The squeegee of a scrubbing robot sucks water from between two lips, and this is the leading lip: it must let water in, yet keep the air fast at the floor. It lies against the front of a wall curved to a radius of 1,591 mm, which spans 8.63 degrees each side of the middle. From the floor, the wall runs from 9 to 23 mm, where a flange overhangs it. Eight M4 bolts pass at 16 mm, 2.3 degrees apart and evenly about the middle, and a clamping strip covers 10 to 22 mm. The suction port behind measures 10 x 25 mm, both lips share 30 N, and 2,000 a year are needed.

The lip has to bend over grit and seal on tiles, so I take natural rubber, 2 mm thick. It is cut flat on a steel-rule die and takes its curve when it is clamped, so no curved tool is needed.

It is 23 mm high: the top edge butts under the flange, which sets it level, and 9 mm hang free below the wall. Eight 4.5 mm holes pass the bolts.

Fifteen notches, 4 mm wide and 6 mm high, let the water in about every 32 mm. Together they open 360 mm², half as much again as the port's 242 mm², so they don't throttle the suction. They end 3 mm below the wall, which leaves a whole band of rubber to hold the teeth together. The lip can't be turned upside down when it wears, for only one edge is notched and the holes lie off the middle of its height. It can be turned back to front once, which brings a fresh corner to the floor, as holes and notches lie evenly about the middle.

The model, in OpenSCAD:

```openscad
// Front blade.

$fn = 96;

BLADE_X = -251;
BLADE_R = 1600;
BLADE_Y = 240;
BLADE_BOLT_Z = 16;
BLADE_BOLT_STEP = 2.3;

BLADE_SPAN = asin(BLADE_Y / BLADE_R);
BLADE_BOLTS = [for (k = [-4:3]) (k + 0.5) * BLADE_BOLT_STEP];
BLADE = [9.2, 2, 0, 23];
NOTCH = [4, 6];
NOTCHES = [for (k = [-7:7]) k * BLADE_BOLT_STEP / 2];

hole = 4.5;

// A section (distance from the arc's centre, height above the floor) swept along that arc.
module along_blade(span = BLADE_SPAN) {
    translate([BLADE_X + BLADE_R, 0, 0])
        rotate([0, 0, 180 - span])
            rotate_extrude(angle = 2 * span, $fn = 1440)
                children();
}

// A place on the arc, with x along the way to the rear there.
module across_blade(angle, u, z) {
    translate([BLADE_X + BLADE_R, 0, 0])
        rotate([0, 0, 180 - angle])
            translate([BLADE_R + u, 0, z])
                children();
}

module bolt_holes(d) {
    for (a = BLADE_BOLTS)
        across_blade(a, -20, BLADE_BOLT_Z)
            rotate([0, 90, 0])
                cylinder(d = d, h = 40);
}

module notches() {
    for (a = NOTCHES)
        across_blade(a, 0, 0)
            translate([-20, -NOTCH[0] / 2, -1])
                cube([40, NOTCH[0], NOTCH[1] + 1]);
}

module front_blade(size) {
    u = size[0];
    t = size[1];
    z0 = size[2];
    z1 = size[3];
    difference() {
        along_blade()
            translate([BLADE_R - u - t, z0])
                square([t, z1 - z0]);
        bolt_holes(hole);
        notches();
    }
}

front_blade(BLADE);
```
